Inside a plate clamp, this crank turns with the lock lever's shaft and holds the jaw either shut or open. From the shaft's axis, x right and y up, a fixed pin of 18 mm diameter at (-23, 38) must stop it when shut. A spring then pulls from a point at (-2.5, -55) with about 95 N, up to 200 N on thick plate, and must itself hold the crank on that stop. Turned 172° clockwise, the crank has to press a link's ledge down with a round tip of 5 mm radius, centred at (10.0, -38.2). The shaft's end is 14 mm across with two flats 10 mm apart, the spring's anchor has a 6 mm stem, and there is 7.6 mm of room beside the front plate. Hand torque reaches 21 Nm. 3,000 a year, oiled.

Three points on one flat piece do the work. The pawl's tip lies 39.5 mm from the shaft, the distance to the ledge. The heel, 35 mm out with a 5 mm radius, meets the fixed pin when shut. The spring's anchor sits 27 mm out, 29.5° round from the pawl.

On the stop, the anchor has gone 39° past the line from the spring's far end through the shaft. The spring then acts on an 11.9 mm arm, and 95 N × 11.9 mm = 1.1 Nm keeps the heel on the pin.

I laser-cut the crank from 6 mm 42CrMo4, which fits the 7.6 mm room, and harden it to 45 HRC because tip and heel rub under load. The hole has two flats 10 mm apart that carry the torque and fix the angle to the shaft. It is countersunk, as is the anchor's hole, so both parts can be riveted flush and the crank can run close to the plate.

The model, in CadQuery:

```python
"""Lock crank, about the shaft's axis, with the pawl along x and the front plate on the +z side.

In the clamp, shut, it stands turned 96.6 degrees anticlockwise from this.
"""

from math import acos, atan2, cos, degrees, radians, sin
import cadquery as cq


def polar(radius, angle):
    return cq.Vector(radius * cos(radians(angle)), radius * sin(radians(angle)), 0)


def bearing(v):
    return degrees(atan2(v.y, v.x))


LINK_T = 6
PAWL_L = 39.5
PAWL_R = 5
CRANK_HUB_R = 10
STUB_D, STUB_FLATS, STUB_HEAD_D = 14, 10, 16.5  # the shaft's end, riveted flush into the crank
ANCHOR, HEEL = polar(27, 29.5), polar(35, 9.5)  # on the crank; locked closed, the anchor lies about 39 degrees past the spring's dead centre
CRANK = [((0, 0), CRANK_HUB_R), ((14, 14), 26), ((PAWL_L, 0), PAWL_R), (HEEL, PAWL_R), (polar(37.5, 23), -3), (ANCHOR, 6)]
RIVET_D, RIVET_HEAD_D = 6, 9


def outline(arcs):
    arcs = [(cq.Vector(centre), radius) for centre, radius in arcs]
    lines = []
    for (a, ra), (b, rb) in zip(arcs, arcs[1:] + arcs[:1]):
        out = bearing(b - a) - degrees(acos((ra - rb) / (b - a).Length))
        lines.append((a + polar(ra, out), b + polar(rb, out)))
    start = lines[0][0]
    wire = cq.Workplane("XY").moveTo(start.x, start.y)
    for (_, end), (after, _) in zip(lines, lines[1:] + lines[:1]):
        wire = wire.lineTo(end.x, end.y).tangentArcPoint((after.x, after.y), relative=False)
    return wire.close()


def stub():
    flats = cq.Workplane("XY").rect(STUB_FLATS, STUB_D).extrude(LINK_T)
    return cq.Workplane("XY").circle(STUB_D / 2).extrude(LINK_T).intersect(flats)


def stub_head():
    return cq.Solid.makeCone(STUB_HEAD_D / 2, STUB_FLATS / 2 - 0.5, (STUB_HEAD_D - STUB_FLATS) / 2 + 0.5)


result = (
    outline(CRANK)
    .extrude(LINK_T)
    .cut(stub())
    .cut(cq.Workplane(obj=stub_head()))
    .faces(">Z")
    .workplane(origin=(ANCHOR.x, ANCHOR.y, LINK_T))
    .cskHole(RIVET_D, RIVET_HEAD_D, 90)
)
```
